A scissor lift table for pallets has a deck of 4 mm steel sheet on a welded steel underframe. Two stringers run lengthwise under the sheet. This cross rib ties them together and holds up the sheet between them.

- The stringers are 40 × 40 mm hollow sections. Their facing sides are 510 mm apart, and their tops touch the underside of the sheet.
- Two ribs are fitted, centred 789 and 1392 mm from the frame's main cross tube. The end tube's face is at 1861 mm.
- Pallets are rolled across the deck. Take 400 kg on the middle of one rib as the worst case, with no permanent set.
- The rib is joined to both stringers and to the sheet.
- Indoors, dry and dusty, 5 to 40 °C.
- 600 a year.

The rib is a short beam between two stringers, so a stock hollow section sawn square at 510 mm does the job. There is nothing to machine but a vent.

400 kg at mid-span gives 3.92 kN × 510 / 4 = 500 N m. A 50 × 40 × 3 mm tube has a section modulus of about 5350 mm³ at its vent, so the stress is about 93 N/mm². S235 yields at 235, and a stronger grade would bring nothing here.

The 40 mm side stands upright. The rib then touches the sheet above and ends level with the stringers below, so it hangs no lower than they do. The 50 mm side lies against the sheet.

Welding closes both ends of the tube. A 4 mm hole in the middle of the underside lets the heated air out, and there it does not face the sheet.

The part in build123d (millimetres):

```python
"""Middle rib."""

from build123d import *

WELD_VENT = 4  # in each tube that is welded shut
STRINGER, STRINGER_Y = (40, 40, 4), 275
MIDDLE_RIB = (50, 40, 3)
MIDDLE_RIB_L = 2 * STRINGER_Y - STRINGER[0]


def tube_section(wide, high, wall):
    with BuildSketch() as section:
        RectangleRounded(wide, high, 2 * wall)
        RectangleRounded(wide - 2 * wall, high - 2 * wall, wall, mode=Mode.SUBTRACT)
    return section.sketch


def box_tube(size, length):
    """A sawn hollow section along y."""
    with BuildPart() as tube:
        extrude(Plane.XZ * tube_section(*size), amount=length / 2, both=True)
    return tube.part


size = MIDDLE_RIB
length = MIDDLE_RIB_L

_, high, wall = size
with BuildPart() as tube:
    add(box_tube(size, length))
    with Locations((0, 0, -high / 2)):
        Hole(WELD_VENT / 2, 2 * wall)

result = tube.part
```
